In a folding desk fan, the head's hinge barrel needs a bearing pin at its right end that also lets two 0.6 mm motor leads pass along the axis. The barrel is 7.6 mm across, with a 3.42 mm bore. Measured from its end face, the leads enter the bore through a window that begins 3.6 mm in. Outward, the base's knuckle starts at 0.9 mm; its seat is 3.6 mm wide, and the leads turn off into a well that starts at 4.5 mm. The head swings 181°, 10,000 times, twisting the leads a quarter turn each way. If the open head is forced, 53 N acts across the pin in the knuckle. It runs dry, indoors, and 200,000 a year are wanted.

Acetal suits a dry bearing against the knuckle, and moulding gives the bore and the collar in one shot. The pin is 3.5 mm across: 0.08 mm tight in the barrel and 0.1 mm loose in the seat. Its spigot is 3.4 mm long and stops 0.2 mm short of the lead window.

A collar, 7 mm across and 0.7 mm thick, sets the depth of pressing and keeps barrel and knuckle apart, with 0.2 mm of end play. The journal ends 4.4 mm out, just before the well.

The 1.8 mm bore passes both leads side by side, 1.2 mm, with room to twist. Its mouths are rounded by 0.6 mm, since a sharp edge would wear the insulation. In abuse, 53 N acts about 2.65 mm from the barrel's face. On a section modulus of 3.9 mm³ that is 36 MPa, against a yield of about 65. The mould parts at the collar, so no flash line runs along the journal.

CAD program (FreeCAD, mm):

```python
"""Hollow pivot."""

import FreeCAD as App
import Part
from FreeCAD import Vector

FIT = 0.1
KNUCKLE_IN = 9
COLLAR_D, COLLAR_T = 7, 0.7
BARREL_END = KNUCKLE_IN - COLLAR_T - 2 * FIT
PIVOT_D, PIVOT_END, WIRE_WAY, SPIGOT_L = 3.5, 12.5, 1.8, 3.4

end, r = PIVOT_END - BARREL_END, PIVOT_D / 2


def circles(shape):
    return [e for e in shape.Edges if isinstance(e.Curve, Part.Circle)]


collar = Part.makeCylinder(COLLAR_D / 2, COLLAR_T)
collar = collar.makeFillet(0.2, circles(collar))

base = Vector(0, 0, -SPIGOT_L)
pivot = Part.makeCylinder(r, SPIGOT_L + end, base)
pivot = pivot.makeFillet(0.2, circles(pivot))

wire_way = Part.makeCylinder(WIRE_WAY / 2, SPIGOT_L + end, base)
body = pivot.fuse(collar).cut(wire_way).removeSplitter()

mouths = [e for e in circles(body) if abs(e.Curve.Radius - WIRE_WAY / 2) < 1e-4]
result = body.makeFillet(0.6, mouths)
Part.show(result)
```
